A battery box needs a front door, 120 a year. Depths count forward from the box's front edge, heights up from its bottom edge.
- The box is 194 mm wide outside and 127.8 mm high. The aircraft's belly is just above it.
- Fuses and cable bends stand out to 21 mm in front, and the cables leave downward.
- Two hinges on the right take M3 screws from outside, 8 mm forward, at heights 38.3, 64.3, 88.3 and 114.3 mm.
- A latch on the left hooks a catch plate with two M3 screws from outside, 10.5 mm forward, at heights 58.3 and 68.3 mm.
- A rubber block, 4 mm thick and 48 mm high, is stuck inside the left wall and stands 2.5 mm forward. The closed door must squeeze it by 1.5 mm, to keep about 140 N on the latch.
- Opened by hand, often in rain.

The cables want depth and an open bottom, so the door is a shallow tray without floor or lid, folded from one strip of 1 mm 5052. Its face stands 33 mm forward, which leaves 11 mm in front of the fuses. The front corners are cut at 45°, 14 mm each way; two gentle bends at each stiffen the face.

The left edge turns inward by 8 mm as a jamb. It stands 1 mm off the box's edge and presses the rubber back by 1.5 mm. The latch then stays tight whatever the box holds.

The top ends 0.5 mm under the box's top, so it swings clear of the belly. A notch 26 mm wide gives a finger some hold.

Laser cutting and five parallel bends suit 120 a year with standard tools. The 4.2 mm holes take M3 clinch nuts, as the sheet is too thin for threads. Edges are broken for the hands, then it is painted.

The part in FreeCAD (millimetres):

```python
"""Door. x runs to the right as one looks forward, from the box's middle; y runs forward, with the box's front edge at 135; z runs up, with the box's bottom edge at -163.3."""

import math
import FreeCAD as App
import Part
from FreeCAD import Vector

CLINCH_HOLE = {3: 4.2, 4: 5.4}
BELT_Z = -7
BELLY_R = 28
FLOOR_Z = BELT_Z - BELLY_R
BOX_HALF = 97
BOX_SEAM = 135
BOX_FLOOR_Z = -162.5
SHEET = 0.8
BOX_BOTTOM = BOX_FLOOR_Z - SHEET
BOX_TOP = FLOOR_Z - 0.5
DOOR_T, DOOR_GAP, DOOR_KNEE, DOOR_FACE, DOOR_BEND_R, DOOR_NOTCH = 1, 1, 154, 168, 1, (26, 14)
JAMB = 8
HINGE_Z = (-62, -112)
HINGE_HOLES = (7.5, 13)
LATCH_Y = 121.5
LATCH_Z = -100
LATCH_HOOK = 17
CATCH_HOLES = (7, 5)


def bore(point, way, d, depth):
    """A cylinder from point along way, to cut with."""
    return Part.makeCylinder(d / 2, depth, Vector(*point), Vector(*way))


def fillet_polyline(points, radius):
    """The edges of an open polyline through points, with its corners rounded."""
    edges = []
    start = points[0]
    for a, b, c in zip(points, points[1:], points[2:]):
        u = (a - b).normalize()
        v = (c - b).normalize()
        angle = u.getAngle(v) / 2
        setback = radius / math.tan(angle)
        first, last = b + u * setback, b + v * setback
        middle = b + (u + v).normalize() * (radius / math.sin(angle) - radius)
        edges.append(Part.LineSegment(start, first).toShape())
        edges.append(Part.Arc(first, middle, last).toShape())
        start = last
    edges.append(Part.LineSegment(start, points[-1]).toShape())
    return edges


HINGE_Y = BOX_SEAM + DOOR_GAP / 2
SIDE_HINGE_HOLES = [(HINGE_Y - HINGE_HOLES[0], z + s * HINGE_HOLES[1]) for z in HINGE_Z for s in (1, -1)]
DOOR_HINGE_HOLES = [(HINGE_Y + HINGE_HOLES[0], z) for _, z in SIDE_HINGE_HOLES]
DOOR_CATCH_HOLES = [(LATCH_Y + LATCH_HOOK + CATCH_HOLES[0], LATCH_Z + s * CATCH_HOLES[1]) for s in (1, -1)]
DOOR_TOP = BOX_TOP - 0.5
DOOR_HALF = [(BOX_HALF, BOX_SEAM + DOOR_GAP), (BOX_HALF, DOOR_KNEE), (BOX_HALF - (DOOR_FACE - DOOR_KNEE), DOOR_FACE)]

skew = DOOR_T * math.tan(math.radians(22.5))
seam = DOOR_HALF[0][1]
outside = [*DOOR_HALF, *[(-x, y) for x, y in DOOR_HALF[::-1]], (JAMB - BOX_HALF, seam)]
half = [(x - dx, y - dy) for (x, y), (dx, dy) in zip(DOOR_HALF, ((DOOR_T, 0), (DOOR_T, skew), (skew, DOOR_T)))]
inside = [*half, *[(-x, y) for x, y in half[:0:-1]], (DOOR_T - BOX_HALF, seam + DOOR_T), (JAMB - BOX_HALF, seam + DOOR_T)]
outside = [Vector(x, y, BOX_BOTTOM) for x, y in outside]
inside = [Vector(x, y, BOX_BOTTOM) for x, y in inside]
profile = Part.Wire([
    *fillet_polyline(outside, DOOR_BEND_R + DOOR_T),
    Part.LineSegment(outside[-1], inside[-1]).toShape(),
    *fillet_polyline(inside[::-1], DOOR_BEND_R),
    Part.LineSegment(inside[0], outside[0]).toShape(),
])
door = Part.Face(profile).extrude(Vector(0, 0, DOOR_TOP - BOX_BOTTOM))

# finger notch
notch_r = DOOR_NOTCH[0] / 2
low, high = DOOR_TOP - DOOR_NOTCH[1], DOOR_TOP + DOOR_NOTCH[1]
left, right = Vector(-notch_r, DOOR_FACE, low), Vector(notch_r, DOOR_FACE, low)
arc = Part.Arc(left, Vector(0, DOOR_FACE, low - notch_r), right).toShape()
sides = Part.makePolygon([right, Vector(notch_r, DOOR_FACE, high), Vector(-notch_r, DOOR_FACE, high), left])
notch = Part.Face(Part.Wire([arc, *sides.Edges])).extrude(Vector(0, -2 * DOOR_T, 0))
door = door.cut(notch)

for side, holes in ((1, DOOR_HINGE_HOLES), (-1, DOOR_CATCH_HOLES)):
    door = door.cut([bore((side * BOX_HALF, y, z), (-side, 0, 0), CLINCH_HOLE[3], DOOR_T) for y, z in holes])

result = door
Part.show(result)
```
